When a stamp's lock lever is released, a small spring must throw it back through 18°, with at least 5 N mm left at the end. The lever turns on a 5 mm journal, where 3.1 mm of length is free between the lever and a 9 mm pin head. Seen from the front with the journal's axis as datum, a fixed peg about 2.6 mm thick stands 8 mm left and 7.8 mm up and ends 1.8 mm behind the lever. The lever's handle, 6 mm wide, is bent back 12 mm above the axis, to 6.8 mm behind the lever, and moves right when locked. It works indoors near oily ink; 60,000 a year.

A torsion spring fits round the journal and needs no other seat. It is coiled from 0.5 mm stainless 301 wire, which needs no plating.

The coil's mean diameter is 6 mm, so it has 0.25 mm of room around the journal. About 3.8 turns make it 2.6 mm long, inside the 3.1 mm available. Both legs are 13 mm long: one lies under the peg, the other crosses to the right edge of the handle and pushes it left.

Wound 50° at fitting, it gives about 43 N mm per turn × 50/360 = 6 N mm. The program draws it so wound; it must be coiled with 50° less, 3 turns and 230°, on a mean diameter of 6.2 mm. Locking adds 18° and raises that to 8 N mm. The wire then sees 32 × 8 / (π × 0.5³) = 650 MPa, moderate for hard spring wire.

CAD program (CadQuery, mm):

```python
"""Lock spring, drawn as fitted, with the lever released; free, it has 3 turns and 230°, and a mean diameter of 6.2 mm.

z is the journal's axis and points from the lever to the pin head; the first leg is the one under the peg.
"""

from math import cos, radians, sin
import cadquery as cq

LOCK_COIL = (0.5, 3, 3, 280, 13)


def polar(r, angle):
    return r * sin(radians(angle)), r * cos(radians(angle))


def coil_path(wire, radius, turns, more, leg):
    """A torsion spring's middle line about z: it comes in along +y and turns left, up a right-hand helix."""
    pitch, count = wire + 0.05, turns + more / 360
    helix = cq.Wire.makeHelix(
        pitch, pitch * count, radius, center=cq.Vector(0, 0, -pitch * count / 2)
    ).Edges()[0]
    come, go = cq.Vector(0, 1, 0), cq.Vector(*polar(1, -more), 0)
    start, end = helix.startPoint(), helix.endPoint()
    leg_in = cq.Edge.makeSpline([start - come * leg, start], tangents=[come, helix.tangentAt(0)])
    leg_out = cq.Edge.makeSpline([end, end + go * leg], tangents=[helix.tangentAt(1), go])
    return cq.Wire.assembleEdges([leg_in, helix, leg_out])


sizes = LOCK_COIL

path = coil_path(*sizes)
result = (
    cq.Workplane("ZX", origin=path.startPoint().toTuple())
    .circle(sizes[0] / 2)
    .sweep(path, transition="transformed")
)
```
